The central housing of a small servo holds the motor, gear axles and board between two covers. Millimetres; origin at the centre of the lower rim, z up, +y toward the output.
- Outline 12.2×22.7, corners R1, height 11; lower cover's tongues 0.42×0.45, upper cover's room 10.1×20.6.
- Motor: Ø10, flats 8 apart facing ±y; axis y=−6.2, face z=9.15, nose Ø4×0.5.
- Gear pin: Ø1.2, y=−0.6, foot z=6.45, held by a straight knurl Ø1.28 from z=6.7 to 8.3; its Ø9.7 gear seats at z=10.4.
- Trimmer: Ø9.4, y=5.4, top z=8.55, shaft Ø1.3; two clips, 3 wide, 0.6 thick, from x=±3.8, with 0.4 barbs catching at z=10.2. A second gear seats at z=11.55.
- Board: 9.8×9.5×0.8, underside centre y=3.75, z=1.25, rising 15° toward +y.
- Screws: four Ø1, x=±4.65, y=±9.9.
- Lead: three Ø1.1 wires under the +y rim.
- Axes within 0.03; 50 N pulls down on the clips.
- 500,000 a year; tools without slides.

Three axes within 0.03 mm settle the layout: one moulding with a deck across its top and its open end below. One mould half then forms the motor's bore, the pin's hole and the trimmer's bore together. It is injection moulded in ABS, with 1.05 mm walls and 0.5° of draft.

The motor's nose sits in a 4.03 mm bore. Four sharp ribs overlap the can by up to 0.1 mm each and crush, so they take up its tolerance and hold it square.

The deck is 1.05 mm thick over the motor and 1.5 mm at the trimmer, where the clips pull. Each barb bears on 0.35 × 3 mm, so 25 N gives 24 MPa. The clip windows leave 0.15 mm behind a sprung clip.

The pin presses 3.95 mm deep into a 1.18 mm blind hole. Two bosses on the deck set the gears' heights. Four sloping ledges hold the board from above, and low lips locate the upper cover.

The model, in build123d:

```python
"""Middle case. Open below; its top is the deck that carries the gears."""

from collections import namedtuple
from math import cos, pi, radians, tan
from build123d import *

WIDTH, LENGTH, CORNER = 12.2, 22.7, 1.0
BOTTOM_H, MIDDLE_H, COVER_H = 5.4, 11.0, 6.9
WALL, ROOF = 1.05, 1.1  # thick enough to fill where the wheels and the motor cut into them
WELL, MOTOR_DECK = 0.8, 1.05  # the deck is sunk under the upper seam, which makes room for wide teeth
OUTPUT_DECK = 1.5  # the deck under the output takes the push that fits an arm
DRAFT = 0.5
LIP_DRAFT = 8
EDGE = 0.3  # radius of the outer edges
COVE, LEAD_IN = 0.25, 0.15  # radius of the inner corners and chamfer of the bores
LIP_W, LIP_H, LIP_FROM, LIP_TO = 0.6, 0.3, -3.6, 7.1  # round the deck, open beside the wheels
TONGUE_W, TONGUE_H, TONGUE_END = 0.42, 0.45, 3.1  # on the bottom cover, short of the corners
TONGUE_FROM = -0.5  # the side tongues begin past the motor's cheeks
NOTCH_W = 4.5
DECK_Z = BOTTOM_H + MIDDLE_H
FLOOR_Z = DECK_Z - WELL
SEAT_Z = FLOOR_Z - MOTOR_DECK  # of the motor
AXIS_FIT = 0.03  # the pilots that place a gear axis: motor nose, pin socket, potentiometer shaft
SLIP = 0.06  # other pilots that stand still, and bear a light press
PRESS = 0.02  # all that the plastics bear on the plain part of the gear pin and of the motor's shaft
CRUSH, RIB_W, RIB_L = 0.1, 0.5, 8.0  # sharp ribs that give way to the motor
ROOM = 0.1
TOWER_H = 4.0
COLLAR_H = 0.4  # collar and socket boss, under the tower's roof
SOCKET_DEPTH = 1.15
TOWER_Z = DECK_Z + COVER_H + TOWER_H
COLLAR_Z = TOWER_Z - ROOF - COLLAR_H
SCREW_X = 4.65
SCREW_Y = 9.9
SCREW_FREE = 1.15
POST_R, LONG_POST_R = 1.3, 1.55  # round the screws, in the covers and in the middle case
OUTPUT_Y, GEAR_CENTRES, MOTOR_CENTRES = 5.4, 6.0, 5.6
PIN_Y = OUTPUT_Y - GEAR_CENTRES
MOTOR_Y = PIN_Y - MOTOR_CENTRES
Stage = namedtuple("Stage", "module pinion wheel angle shift pinion_d wheel_d centres")
STAGE_1 = Stage(0.19, 9, 50, 20, 0.45, 2.22, 9.72, MOTOR_CENTRES)
STAGE_2 = Stage(0.25, 9, 39, 20, 0.35, 2.9, 10.04, GEAR_CENTRES)
STAGE_3 = Stage(0.375, 7, 24, 20, 0.65, 3.68, 9.78, GEAR_CENTRES)
A_SWEEP_R, B_SWEEP_R, C_SWEEP_R = (stage.wheel_d / 2 + 1.5 * ROOM for stage in (STAGE_1, STAGE_2, STAGE_3))
A_FACE = 0.8
WHEEL_GAP = 0.2
END_FLOAT = 0.15
A_Z = FLOOR_Z + WHEEL_GAP
B_Z = A_Z + A_FACE + END_FLOAT + WHEEL_GAP
PIN_D = 1.2
PIN_L = 15.0
PIN_FLOAT = 0.1
PIN_Z = COLLAR_Z + SOCKET_DEPTH - PIN_FLOAT - PIN_L
PIN_BOSS_D, AXLE_BOSS_D = 3.0, 3.6
MOTOR_D = 10.0
MOTOR_FLATS = 8.0
NOSE_D = 4.0
CHEEK_X, CHEEK_L, CHEEK_T = 2.6, 1.4, 0.9  # the middle case's cheeks behind the motor
RIB_ANGLES = (-15, 15, 165, 195)  # of the ribs round the can
POT_D = 9.4
AXLE_D = 1.3
CLIP_X = 3.8
CLIP_T = 0.6
CLIP_W = 3.0
BARB = 0.4
CLIP_PLAY = 0.05
CLIP_ROOM = 0.15  # behind a sprung clip in its window, and past its barb
CLIP_WINDOW = CLIP_T + BARB + CLIP_ROOM
CRADLE_W, CRADLE_H = 6.0, 3.6  # under the deck
BOARD_T = 0.8
BOARD_Y, BOARD_Z, BOARD_TILT = 3.75, 6.65, 15
LEDGE_W = 0.85
LEDGE_L = 1.4
BOARD_PLANE = Plane(Location((0, BOARD_Y, BOARD_Z), (BOARD_TILT, 0, 0)))
ON_BASE = (Align.CENTER, Align.CENTER, Align.MIN)
SCREW_PLACES = [(sx * SCREW_X, sy * SCREW_Y) for sx in (-1, 1) for sy in (-1, 1)]


def lean(height, draft=DRAFT):
    """How far a drafted wall moves over its height."""
    return height * tan(radians(draft))


def room_outline(post=POST_R, inset=0.0, cove=0.0):
    """The inside of the case between its four screw posts."""
    with BuildSketch(mode=Mode.PRIVATE) as room:
        Rectangle(WIDTH - 2 * (WALL + inset), LENGTH - 2 * (WALL + inset))
        with Locations(*SCREW_PLACES):
            Circle(post + inset, mode=Mode.SUBTRACT)
        if cove:
            fillet(room.vertices(), cove)
    return room.sketch


def motor_outline(play=0.0, y=0.0):
    with BuildSketch(mode=Mode.PRIVATE) as can:
        with Locations((0, y)):
            Circle(MOTOR_D / 2 + play)
            Rectangle(2 * MOTOR_D, MOTOR_FLATS + 2 * play, mode=Mode.INTERSECT)
    return can.sketch


def groove_outline(height):
    """Beside the motor the screws run in open grooves, which leave no thin web."""
    with BuildSketch(mode=Mode.PRIVATE) as grooves:
        for x in (-SCREW_X, SCREW_X):
            SlotCenterPoint((x / 2, (MOTOR_Y - SCREW_Y) / 2), (x, -SCREW_Y), SCREW_FREE + 2 * lean(height) + SLIP / 2)
    return grooves.sketch


def tongue_outline(play=0.0):
    """The outside of the step at the lower seam: along both sides and the motor's end, clear of posts, cheeks and lead."""
    inset, on_edge = WALL - TONGUE_W - play, (Align.CENTER, Align.MIN)
    with BuildSketch(mode=Mode.PRIVATE) as step:
        with Locations((0, TONGUE_FROM - play)):
            Rectangle(WIDTH - 2 * inset, LENGTH / 2 - TONGUE_END - TONGUE_FROM + 2 * play, align=on_edge)
        with Locations((0, inset - LENGTH / 2)):
            Rectangle(WIDTH - 2 * (TONGUE_END - play), TONGUE_END, align=on_edge)
    return step.sketch


def lead_in(diameter, at, up=True, size=LEAD_IN):
    """The cone that chamfers the mouth of a hole; up: the mouth opens upward."""
    plane = Plane(origin=at, z_dir=(0, 0, -1 if up else 1))
    return Solid.make_cone(diameter / 2 + size, diameter / 2 - size, 2 * size, plane)


def drafted(outline, z_from, z_to, angle=DRAFT):
    """An outline in the XY plane, extruded from one height to another with its sides leaning in."""
    root = Plane(origin=(0, 0, z_from), z_dir=(0, 0, z_to - z_from))
    prisms = [Solid.extrude(face.moved(Pos(Z=z_from)), (0, 0, z_to - z_from)) for face in outline.faces()]
    return [prism.draft([f for f in prism.faces() if abs(f.normal_at().Z) < 0.5], root, angle) for prism in prisms]


def ledge_outline(width, *places):
    """Ribs that stand out from both side walls and hold the board by its edges."""
    with BuildSketch(mode=Mode.PRIVATE) as ledges:
        with Locations([(0, y) for y in places]), GridLocations(WIDTH - 2 * WALL - width + EDGE, 0, 2, 1):
            Rectangle(width + EDGE, LEDGE_L)
    return ledges.sketch


def jaw_corners(z, side):
    """What rounds both edges of the end wall where it bears on the lead; side 1: the wall stands above z, -1: below."""
    with BuildPart(mode=Mode.PRIVATE) as corners:
        with BuildSketch(Plane.YZ):
            with Locations(((LENGTH - WALL) / 2, z)):
                Rectangle(2 * WALL, 2 * EDGE)
            with Locations(((LENGTH - WALL) / 2, z + side * WALL / 2)):
                RectangleRounded(WALL + SLIP, WALL, EDGE, mode=Mode.SUBTRACT)
        extrude(amount=NOTCH_W / 2 - ROOM, both=True)
    return corners.part


floor, depth, pot_depth = (z - BOTTOM_H for z in (FLOOR_Z, SEAT_Z, FLOOR_Z - OUTPUT_DECK))
motor_play = lean(depth) + SLIP
rib_reach = RIB_W * cos(pi / 4) - CRUSH  # from the middle of a rib to the face that it grips
cheek_y = MOTOR_Y + MOTOR_FLATS / 2 + motor_play + CHEEK_T
board_top = Plane(Pos(Z=-BOTTOM_H) * BOARD_PLANE.location).offset(BOARD_T + ROOM)
with BuildPart() as case:
    with BuildSketch():
        RectangleRounded(WIDTH, LENGTH, CORNER)
    extrude(amount=MIDDLE_H, taper=DRAFT)
    with BuildSketch(mode=Mode.PRIVATE) as room:
        add(room_outline(LONG_POST_R))
        with Locations((0, cheek_y)), GridLocations(WIDTH, 0, 2, 1):  # cheeks: they hold the motor and stop the board
            Rectangle(WIDTH - 2 * CHEEK_X, CHEEK_L, align=(Align.CENTER, Align.MAX), mode=Mode.SUBTRACT)
        add(motor_outline(motor_play, MOTOR_Y))
        with Locations((0, MOTOR_Y)):  # relief at the can's two outer corners
            Rectangle(2 * (SCREW_X - POST_R), MOTOR_FLATS / 2 + motor_play, align=(Align.CENTER, Align.MAX))
        add(groove_outline(MIDDLE_H))
    add(drafted(room.sketch, 0, depth), mode=Mode.SUBTRACT)
    extrude(tongue_outline(SLIP), amount=TONGUE_H + 1.5 * ROOM, mode=Mode.SUBTRACT)
    add(jaw_corners(0, 1), mode=Mode.SUBTRACT)
    with BuildSketch(mode=Mode.PRIVATE) as well:  # the sunk deck, inside the lips
        add(room_outline(inset=SLIP + LIP_W))
        with Locations((0, (LIP_FROM + LIP_TO) / 2)):
            Rectangle(WIDTH - 2 * WALL, LIP_TO - LIP_FROM)
    add(drafted(well.sketch, MIDDLE_H, floor), mode=Mode.SUBTRACT)
    with BuildSketch(mode=Mode.PRIVATE) as ribs:  # they grip the motor's can and hold it square
        for angle in RIB_ANGLES:
            with Locations(Pos(Y=MOTOR_Y) * Rot(Z=angle) * Pos(X=MOTOR_D / 2 + rib_reach)):
                Rectangle(RIB_W, RIB_W, rotation=45)
    add(drafted(ribs.sketch, depth, depth - RIB_L))
    with Locations((0, PIN_Y, pot_depth)):  # the thicker deck under the output
        Box(WIDTH - WALL, (LENGTH - WALL) / 2 - PIN_Y, OUTPUT_DECK - MOTOR_DECK, align=(Align.CENTER, Align.MIN, Align.MIN))
    with BuildSketch(mode=Mode.PRIVATE) as cradle:  # round the potentiometer, with the boss of the gear pin
        with Locations((0, OUTPUT_Y)):
            Circle(POT_D / 2 + ROOM + ROOF)
        with Locations((0, PIN_Y)):
            Rectangle(CRADLE_W, POT_D, mode=Mode.INTERSECT)
            Circle(PIN_BOSS_D / 2)
        with Locations((0, OUTPUT_Y)):
            Circle(POT_D / 2 + ROOM, mode=Mode.SUBTRACT)
    add(drafted(cradle.sketch, depth, depth - CRADLE_H))
    with BuildPart():  # the board lies under the sloping ends of these ledges
        add(drafted(ledge_outline(LEDGE_W, cheek_y + LEDGE_L / 5, SCREW_Y - LONG_POST_R - ROOM), depth, 0))
        split(bisect_by=board_top, keep=Keep.TOP)
    with BuildSketch(mode=Mode.PRIVATE) as lips:  # they locate the top cover
        add(room_outline(inset=SLIP, cove=1.5 * COVE))
        add(room_outline(inset=SLIP + LIP_W), mode=Mode.SUBTRACT)
        with Locations((0, (LIP_FROM + LIP_TO) / 2)):
            Rectangle(WIDTH, LIP_TO - LIP_FROM, mode=Mode.SUBTRACT)
    add(drafted(lips.sketch, MIDDLE_H, MIDDLE_H + LIP_H, LIP_DRAFT))
    with BuildSketch(Plane.XY.offset(floor)):  # gear B rests on this boss, which clears gear A
        with Locations((0, OUTPUT_Y)):
            Circle(AXLE_BOSS_D / 2)
        with Locations((0, PIN_Y)):
            Circle(A_SWEEP_R, mode=Mode.SUBTRACT)
    extrude(amount=B_Z - FLOOR_Z)
    with Locations((0, PIN_Y, floor)):  # gear A rests on this one
        Cylinder(PIN_BOSS_D / 2, A_Z - FLOOR_Z, align=ON_BASE)
    with Locations((0, PIN_Y, PIN_Z - BOTTOM_H)):
        Cylinder((PIN_D - PRESS) / 2, PIN_L, align=ON_BASE, mode=Mode.SUBTRACT)
    with Locations((0, MOTOR_Y, depth)):  # the motor's nose centres it
        Cylinder((NOSE_D + AXIS_FIT) / 2, MOTOR_DECK, align=ON_BASE, mode=Mode.SUBTRACT)
    with Locations((0, OUTPUT_Y, pot_depth)):
        Cylinder((AXLE_D + AXIS_FIT) / 2, MIDDLE_H, align=ON_BASE, mode=Mode.SUBTRACT)
    with BuildSketch(Plane.XY.offset(pot_depth)):  # windows for the potentiometer's clips, with room to spring out
        with Locations((0, OUTPUT_Y)), GridLocations(2 * (CLIP_X - CLIP_PLAY) + CLIP_WINDOW, 0, 2, 1):
            Rectangle(CLIP_WINDOW, CLIP_W + 2 * ROOM)
    extrude(amount=OUTPUT_DECK, mode=Mode.SUBTRACT)
    with Locations(*SCREW_PLACES):
        Cone(SCREW_FREE / 2 + lean(MIDDLE_H), SCREW_FREE / 2, MIDDLE_H, align=ON_BASE, mode=Mode.SUBTRACT)
    add(lead_in(PIN_D - PRESS, (0, PIN_Y, A_Z - BOTTOM_H)), mode=Mode.SUBTRACT)
    add(lead_in(AXLE_D + AXIS_FIT, (0, OUTPUT_Y, pot_depth), up=False), mode=Mode.SUBTRACT)

result = case.part
```
